A rod beside each thigh of a walking trainer bends and straightens the patient's knee. Its two pins are 400 mm apart, the same as hip to knee.

The upper pin is 16 mm in diameter with a bush of 18 mm outside, and sits in a fork 11 mm wide. The lower pin is 20 mm with a bush of 23 mm outside. Both bushes are 10 mm long. On its way down the rod passes through a lane 11 mm wide, centred on it.

A strain sensor, 14 × 40 mm with two M4 screws 30 mm apart, must sit on the rod with its middle 44 mm below the upper pin.

Design for 8 kN, push or pull, reversing at every stride, 12 times a minute. Two per machine make 400 a year. Indoor use.

The 11 mm lane settles the thickness: 8 mm plate leaves 1.5 mm each side. S235 is enough for the peak load, as the sums show, but its fatigue life is to be tested. The rod is laser cut in one piece, then reamed for its bushes and tapped for the sensor.

Pushing is the harder case. At 24 mm wide the rod has 1,024 mm⁴ in its thin direction. Over 400 mm with pinned ends it buckles at π² × 210,000 × 1,024 / 400² = 13 kN, against 8.

The eyes are wider than the shank, with radii of 16 mm below and 14 mm above. The lower one keeps 4.5 mm of steel each side of its 23 mm bore, so 8,000 / 72 = 111 MPa. The upper one has 100 MPa. Radii of 30 mm lead the shank into both eyes.

The sensor sits on the plain, parallel shank, where the strain follows the rod's force: about 200 microstrain at 8 kN.

CAD program (FreeCAD, mm):

```python
"""Knee rod."""

import math

import FreeCAD as App
import Part
from FreeCAD import Vector

THIGH = 400
LINK_T = 8
PIN_BORE = 18
BIG_BORE = 23
ROD_W = 24
PIN_EYE = 14
ROD_EYE = 16
SENSOR_DROP = 44
SENSOR_SCREWS = (-15, 15)
NECK_R = 30
Z0 = -LINK_T / 2


def neck(y, eye_r, side):
    """Right-hand fillet from an eye to the rod: points on eye, arc and rod."""
    eye = Vector(0, y, Z0)
    cx = ROD_W / 2 + NECK_R
    cy = y + side * math.sqrt((eye_r + NECK_R) ** 2 - cx ** 2)
    centre = Vector(cx, cy, Z0)
    on_eye = eye + (centre - eye) * (eye_r / (eye_r + NECK_R))
    on_rod = Vector(ROD_W / 2, cy, Z0)
    middle = (on_eye - centre) + (on_rod - centre)
    middle.normalize()
    return on_eye, centre + middle * NECK_R, on_rod


def flip(p):
    return Vector(-p.x, p.y, p.z)


def punch(points, d):
    return [Part.makeCylinder(d / 2, LINK_T + 2, Vector(x, y, Z0 - 1))
            for x, y in points]


a0, m0, b0 = neck(0, ROD_EYE, 1)
a1, m1, b1 = neck(THIGH, PIN_EYE, -1)

outline = [
    Part.Arc(a0, m0, b0),
    Part.LineSegment(b0, b1),
    Part.Arc(b1, m1, a1),
    Part.Arc(a1, Vector(0, THIGH + PIN_EYE, Z0), flip(a1)),
    Part.Arc(flip(a1), flip(m1), flip(b1)),
    Part.LineSegment(flip(b1), flip(b0)),
    Part.Arc(flip(b0), flip(m0), flip(a0)),
    Part.Arc(flip(a0), Vector(0, -ROD_EYE, Z0), a0),
]
profile = Part.Face(Part.Wire([g.toShape() for g in outline]))
piece = profile.extrude(Vector(0, 0, LINK_T))

holes = punch([(0, 0)], BIG_BORE)
holes += punch([(0, THIGH)], PIN_BORE)
holes += punch([(0, THIGH - SENSOR_DROP + z) for z in SENSOR_SCREWS], 4)
piece = piece.cut(holes)

result = piece
Part.show(result)
```
